- Sprung catch that holds a surge protector's base on a 35 mm rail. The base's upper end has a fixed hook; this part takes the lower lip.
- Datum: x up from the rail's middle, y out from its front face. The lip's edge is at x -17.5 and the lip fills y -1 to 0.
- The base is nylon and ends at x -45. Its channel is 14.3 mm wide, y -3.95 to -0.95.
- A coil spring, 4 mm across and 15 mm long as fitted, stands on the base at x -37.4 and pushes up with 4 N, rising 1.2 N per mm. Its pocket runs from x -37.5 to -20.3.
- The base snaps on by a push and comes off with a screwdriver from below.
- Drawing a cartridge pulls the base forward with about 50 N, half of it on this catch.
- 20,000 a year.

It slides on nylon, so I mould it in acetal, which runs against nylon without grease.

The body is a plate 2.5 mm thick and 14 mm wide. Its tip stands at x -15.8, 1.7 mm behind the lip, and its front face clears the lip by 0.2 mm. The tip's rear edge has a 2 mm chamfer that starts at x -17.8, 0.3 mm outside the lip's edge. Pressing the base on therefore pushes the latch back by itself.

A 2 mm lug takes the spring, and two cheeks keep the spring from bowing sideways. The cheeks are 12.5 mm long, so they meet the pocket's end after 2.6 mm. The tip is then at x -18.4, clear of the lip, and the spring pushes with about 7 N.

From x -35 down the plate is only 11.5 mm wide. It stands 3 mm out of the base, with a 1.8 x 5 mm eye for the screwdriver. The 25 N load only presses the plate against the channel's back wall.

CAD program (CadQuery, mm):

```python
"""Surge latch."""

import math

import cadquery as cq

DRAFT = 0.5
HALF = 8.95
SIDE = 1.8
ROOM = HALF - SIDE
LIP_SLOT = 1.2
LATCH_T, LATCH_TIP, LATCH_TRAVEL, LATCH_LUG, LUG_T = 2.5, 15.8, 2.5, -22.4, 2
SPRING_L = 15
TROUGH_W = 7
SURGE_LATCH = 48


def front(y):
    """The plane that faces out of a module at depth y."""
    return cq.Workplane(cq.Plane((0, y, 0), xDir=(1, 0, 0), normal=(0, 1, 0)))


def spring_trough(floor, lug, length, height):
    """A slider's lug, with two cheeks that keep the spring on it."""
    back = lug - LUG_T if length > 0 else lug + LUG_T
    end = lug + length
    flare = 2 * height * math.tan(math.radians(DRAFT))
    block = (
        front(floor)
        .moveTo((back + end) / 2, 0)
        .rect(abs(end - back) + flare, TROUGH_W + flare)
        .extrude(height, taper=DRAFT)
    )
    channel = (
        cq.Workplane("XZ", origin=(0, floor + height, 0))
        .moveTo(lug + length, 0)
        .rect(2 * abs(length), 2 * 2.3)
        .extrude(height, taper=DRAFT)
    )
    return block.cut(channel)


reach = SURGE_LATCH

back = -LIP_SLOT - LATCH_T
plate = (
    front(back)
    .moveTo(-(reach + LATCH_TIP) / 2, 0)
    .rect(reach - LATCH_TIP, 2 * 5.75)
    .extrude(LATCH_T)
    .edges("|Y and <X")
    .fillet(2.5)
)
tip = (
    front(back)
    .moveTo(-(35 + LATCH_TIP) / 2, 0)
    .rect(35 - LATCH_TIP, 2 * (ROOM - 0.15))
    .extrude(LATCH_T)
)
# eye for a screwdriver
eye = front(back).moveTo(2.4 - reach, 0).rect(1.8, 5).extrude(LATCH_T)

latch = (
    plate.union(tip)
    .cut(eye)
    .faces(">X")
    .edges("<Y")
    .chamfer(2)  # rides over the rail's lip
    .union(spring_trough(-LIP_SLOT, LATCH_LUG, LATCH_TRAVEL - SPRING_L, 4.8))
)

result = latch
```
